On the motors and switches of a toy robot, two of the four studs in each terminal have to conduct. A plug is pressed over them by hand, and its metal rail bears on the stud's flank, so the outside must be a standard stud, 4.88 mm across and 1.7 mm high. Below it, from the terminal's top face down, lie a flush contact strip 0.2 mm thick with a 2.05 mm hole, then the plastic roof with a 1.98 mm hole, which ends 1.2 mm down; nothing may stick out below. The stud must be joined to the strip, hold in the roof when the plug is pulled, and carry 0.35 A. At twelve a robot that makes 480,000 a year.

Nearly half a million small round parts a year, with a head on a thin shank, are a job for cold heading, which wastes no metal. Brass C260 is ductile enough for it, conducts well and takes solder. The head holds as much metal as 10 mm of 2 mm wire, more than one blow can gather, so it is formed in two or three.

The shank is 2 mm in diameter. It passes the strip's hole with room for solder and is 0.02 mm tight in the roof, where a knurl holds it against the pull of the plug. At 1.15 mm long it ends 0.05 mm above the roof's inner face.

The head's rim has a 0.2 mm chamfer that leads the plug on. Nickel plating keeps the flank from tarnishing where the rail rubs.

The part in FreeCAD (millimetres):

```python
"""Contact stud. A standard stud of brass, on z = 0. Its knurled shank is soldered in the strip's tab and pressed into the roof."""

import FreeCAD as App
import Part
from FreeCAD import Vector

STUD_D = 4.88
STUD_H = 1.7
STUD_LEAD = 0.2
SHANK_D = 2
SHANK_L = 1.15


def turned(points):
    """A body of revolution about z from (radius, z) corners."""
    corners = [Vector(x, 0, z) for x, z in points]
    profile = Part.Face(Part.makePolygon(corners + corners[:1]))
    return profile.revolve(Vector(0, 0, 0), Vector(0, 0, 1), 360)


r, shank = STUD_D / 2, SHANK_D / 2

result = turned([(0, -SHANK_L), (shank - 0.15, -SHANK_L), (shank, 0.15 - SHANK_L), (shank, 0), (r, 0), (r, STUD_H - STUD_LEAD),
                 (r - STUD_LEAD, STUD_H), (0, STUD_H)])
Part.show(result)
```
